A laboratory robot picks ceramic specimen holders from removable trays, ten from each. A holder is a cylinder 12 mm in diameter and 12 mm high, and the holders must stand in a row at 18 mm pitch. The gripper's jaws close along the upper 4 mm of the holder and need 1 mm of air beneath them. Each tray sits on a table 202 mm long, located by two 4 mm pegs, 4 mm high and 92 mm to either side of the middle. Rows are 18 mm apart, which limits the tray's width. The operator lifts full trays off by hand, and they must not tip or spill. With two in each instrument, 120 are made a year.

The robot finds each holder by counting 18 mm steps, so the pockets must be accurate to each other and to the pegs. Milling them in one clamping from 6061 plate does that. The tray is then tumbled.

It is 194 mm long, 16 mm wide and 9 mm high. Pockets of 12.3 mm leave 0.3 mm of play and have a lead-in at the top. They are 7 mm deep over a 2 mm floor. Each holder thus stands 5 mm proud: 4 mm for the jaws and 1 mm of air.

Holes of 4.2 mm at both ends drop over the pegs. Beyond them, tabs 6 mm long and 2 mm thick stick out at the top edge, with 7 mm of height beneath for fingertips. An 8 mm slot crosses each pocket and ends 1 mm above its floor.

CAD program (build123d, mm):

```python
"""Tray."""

from build123d import *

TRAY_L = 194
TRAY_W = 16
TRAY_H = 9
TRAY_FLOOR = 2
TAB_L = 6
HOLDER_D = 12
HOLDER_PITCH = 18
HOLDERS_A_TRAY = 10
PEG_OFFSET = 92
POCKETS = [(k - (HOLDERS_A_TRAY - 1) / 2) * HOLDER_PITCH for k in range(HOLDERS_A_TRAY)]
UP, DOWN, CUT = (Align.CENTER, Align.CENTER, Align.MIN), (Align.CENTER, Align.CENTER, Align.MAX), Mode.SUBTRACT


def block(x0, x1, y0, y1, z0, z1, mode=Mode.ADD):
    with Locations((x0, y0, z0)):
        return Box(x1 - x0, y1 - y0, z1 - z0, align=(Align.MIN,) * 3, mode=mode)


def disc(d, z0, z1, *places, mode=Mode.ADD):
    with Locations(*(places or [(0, 0)])), Locations((0, 0, z0)):
        Cylinder(d / 2, z1 - z0, align=UP, mode=mode)


def outline(plane, points):
    """A polygon; a point's third number rounds that corner."""
    with BuildSketch(plane) as sketch:
        Polygon(*[p[:2] for p in points], align=None)
        for p in points:
            if len(p) > 2:
                fillet(sketch.vertices().sort_by_distance((*p[:2], 0))[0], p[2])
    return sketch.sketch


def prism(plane, points, start, end, mode=Mode.ADD):
    return extrude(outline(plane.offset(start), points), end - start, dir=plane.z_dir, mode=mode)


def rectangle(x0, x1, y0, y1, radius):
    return [(x0, y0, radius), (x1, y0, radius), (x1, y1, radius), (x0, y1, radius)]


def seat(d, depth, *places, lead=0.5):
    """A bore with a lead-in, sunk along -z."""
    disc(d, -depth, 0, *places, mode=CUT)
    with Locations(*places):
        Cone(d / 2, d / 2 + lead, lead, align=DOWN, mode=CUT)


half = TRAY_L / 2
with BuildPart() as tray:
    block(-half, half, -TRAY_W / 2, TRAY_W / 2, 0, TRAY_H)
    prism(Plane.XY, rectangle(-half - TAB_L, half + TAB_L, -TRAY_W / 2, TRAY_W / 2, 3), TRAY_H - 2, TRAY_H)
    seat(HOLDER_D + 0.3, TRAY_H - TRAY_FLOOR, *[(x, 0, TRAY_H) for x in POCKETS])
    for x in POCKETS:
        block(x - 4, x + 4, -TRAY_W / 2, TRAY_W / 2, TRAY_FLOOR + 1, TRAY_H, mode=CUT)
    disc(4.2, 0, TRAY_H, (PEG_OFFSET, 0), (-PEG_OFFSET, 0), mode=CUT)

result = tray.part
```
